A piston rod is needed for a motorcycle's oil damper, 50,000 a year. Distances are from the shoulder against which the piston stack is clamped; positive is towards the rod eye.

- The stack has 8.1 to 8.4 mm bores and fills 0 to −29.7 mm. An M8 nut, 6.8 mm high, clamps it with about 12 kN. Thin shims lie at −25.5 to −27.1 mm and must be centred on a smooth surface.
- The stack's first bore has a 0.4 mm chamfer at the shoulder.
- The guide bush has a 12 mm bore; play should be 0.02 to 0.08 mm.
- Bush and seals touch the rod up to +35 mm when extended. The stroke adds 40 mm, and a hard blow 6 mm.
- An M12 x 1.25 jam nut lies from +91 to +97 mm, then an eye tapped 16 mm deep.
- Pull: 8.5 kN. Grit and salt water reach the rod outside.

The seals run as far as 35 + 46 = 81 mm, so the smooth barrel is 88 mm long and the thread never reaches them. It is C45, turned, induction hardened, ground, hard chromed and polished, against wear and salt. The steel is 11.93 mm across; chrome adds 0.03 mm, which leaves 0.04 mm of play in the bush.

The M12 x 1.25 end is 23 mm long. It passes the jam nut and enters the eye by 14 mm. At 8.5 kN it sees 8,500 / 92 = 92 MPa.

The piston end is a 38 mm stud of 8 mm. Only its last 11 mm are threaded, so all but the last 0.1 mm of the shim pack sits on plain steel. The nut's clamp puts 12,000 / 36.6 = 328 MPa in the thread and exceeds the 8.5 kN pull, so the stack stays shut. Both tips have 1 mm chamfers.

In a sharp corner between stud and shoulder, the repeated pull could start a crack. This root therefore has a 0.3 mm radius, which the 0.4 mm chamfer in the stack's first bore clears.

The model, in CadQuery:

```python
"""Rod. The barrel is ROD_L long; the eye's thread is cut on its end."""

import cadquery as cq

SPRING_L = 204
RING_D = 29
CAP_H = 20.5
CAP_SADDLE = 1.5
TUBE_L = 188
RIM_T = 1.5
ROD_D, ROD_PLAY = 12, 0.07  # the chrome takes up 0.03 of the play
STUD_D = 8
STUD_L = 38
ROOT_R = 0.3  # the 0.4 chamfer in the stack's first bore clears it
TIP_L = 23
TIP_EDGE = 1
TIP_GRIP = 14
RETAINER_T = 3
CONE_H = 3
CUP_T = 1
BUMPER_L = 9
BUMPER_SQUEEZE = 1
GUIDE_L = 22
CLOSER_T = 3
CAP_X = RING_D / 2 - CAP_SADDLE
TUBE_X = CAP_X + CAP_H
SPRING_X = 73
CUP_X = SPRING_X + SPRING_L
RETAINER_X = CUP_X + CUP_T
SHANK_X = RETAINER_X + RETAINER_T + CONE_H
CLOSER_X = TUBE_X + TUBE_L - RIM_T - CLOSER_T
GUIDE_X = CLOSER_X - GUIDE_L
ROD_X = GUIDE_X - BUMPER_L + BUMPER_SQUEEZE
ROD_L = SHANK_X + TIP_GRIP - TIP_L - ROD_X

rod = (
    cq.Workplane("XY")
    .circle((ROD_D - ROD_PLAY) / 2)
    .extrude(ROD_L + TIP_L)
    .faces("<Z")
    .workplane()
    .circle(STUD_D / 2)
    .extrude(STUD_L)
    .edges(cq.selectors.RadiusNthSelector(0))  # the stud's two ends
    .edges(">Z")  # its root, at the shoulder
    .fillet(ROOT_R)
    .faces("<Z or >Z")
    .edges()
    .chamfer(TIP_EDGE)
)

result = rod
```
